Design the stop at each end of a sliding table's housing. The same piece goes on both ends: two per machine, 600 a year.

Datum: x inward from the housing's end, y from its centre line, z up from its 6 mm floor. The floor has M4 threads at x 8.5, y ±14. Two buffers with 6 mm M4 studs sit at x 17, y ±31, z 26, facing inward. An end plate lies on x 0 and is held by M5 screws at y ±44.5, z 19. At the front end, an M4 x 30 cap screw at y 0, z 15 pulls a belt tensioner whose thread starts at x 35.

The cover leaves 104 mm of width and 37 mm of height. In a crash the two buffers together push outward with about 1.3 kN.

The crash load tries to tip the block over its outer lower edge. With 17 mm of thickness the floor screws stand 8.5 mm from that edge, so each pulls 1,300 x 26 / 8.5 / 2 = 2.0 kN. An M4 screw of class A2-70 yields near 4 kN.

A solid block milled from 6061 plate, 102 x 34 x 17 mm, gives every thread enough depth and clears the cover by 1 mm a side and 3 mm above. The floor screws' heads sink 9 mm, so a 30 mm screw passes 25 mm of block and reaches 5 mm into the floor.

The tension screw's head sinks 12 mm into the outer face. From the surface, a 30 mm screw would end at x 30, short of the tensioner; sunk, it reaches x 42 and gets 7 mm of thread. Both ends get this hole, so there is only one piece to make and stock.

CAD program (CadQuery, mm):

```python
"""Y end block. Carries an end plate and two buffers; the front one also anchors the tension screw. x = 0 is its outer face."""

import cadquery as cq

BOTH = (-1, 1)
PITCH = {3: 0.5, 4: 0.7, 5: 0.8, 6: 1, 8: 1.25}
TAP_DRILL = {3: 2.5, 4: 3.3, 5: 4.2, 6: 5, 8: 6.8}
CLEARANCE = {3: 3.4, 4: 4.5, 5: 5.5, 6: 6.6, 8: 9}
COUNTERBORE = {3: 6.5, 4: 8, 5: 9.5, 6: 11, 8: 14}
COLUMN_INNER = 5
TENSION_W = 15
BUMPER_V = 31
BUMPER_W = 26
Y_W = 120
Y_END_SCREW = (44.5, 19)
Y_END_T, Y_END_H, Y_END_BOLT, Y_END_GRIP = 17, 34, 14, 25

half = Y_W / 2 - 9
top = cq.Workplane("XY", origin=(0, 0, Y_END_H))
inner = cq.Workplane("YZ", origin=(Y_END_T, 0, 0))
outer = cq.Workplane("ZY")  # local x is up, local y is along the block

bumpers = [(s * BUMPER_V, BUMPER_W) for s in BOTH]

result = (
    cq.Workplane("XY")
    .box(Y_END_T, 2 * half, Y_END_H, centered=(False, True, False))
    .copyWorkplane(top)
    .pushPoints([(Y_END_T / 2, s * Y_END_BOLT) for s in BOTH])
    .cboreHole(CLEARANCE[4], COUNTERBORE[4], Y_END_H - Y_END_GRIP)
    .copyWorkplane(inner)
    .pushPoints(bumpers)
    .hole(4, 8)
    .pushPoints(bumpers)
    .hole(TAP_DRILL[4], 8 + 3 * PITCH[4])
    .copyWorkplane(outer)
    .pushPoints([(Y_END_SCREW[1], s * Y_END_SCREW[0]) for s in BOTH])
    .hole(5)
    .pushPoints([(TENSION_W, 0)])
    .cboreHole(CLEARANCE[4], COUNTERBORE[4], Y_END_T - COLUMN_INNER)
)
```
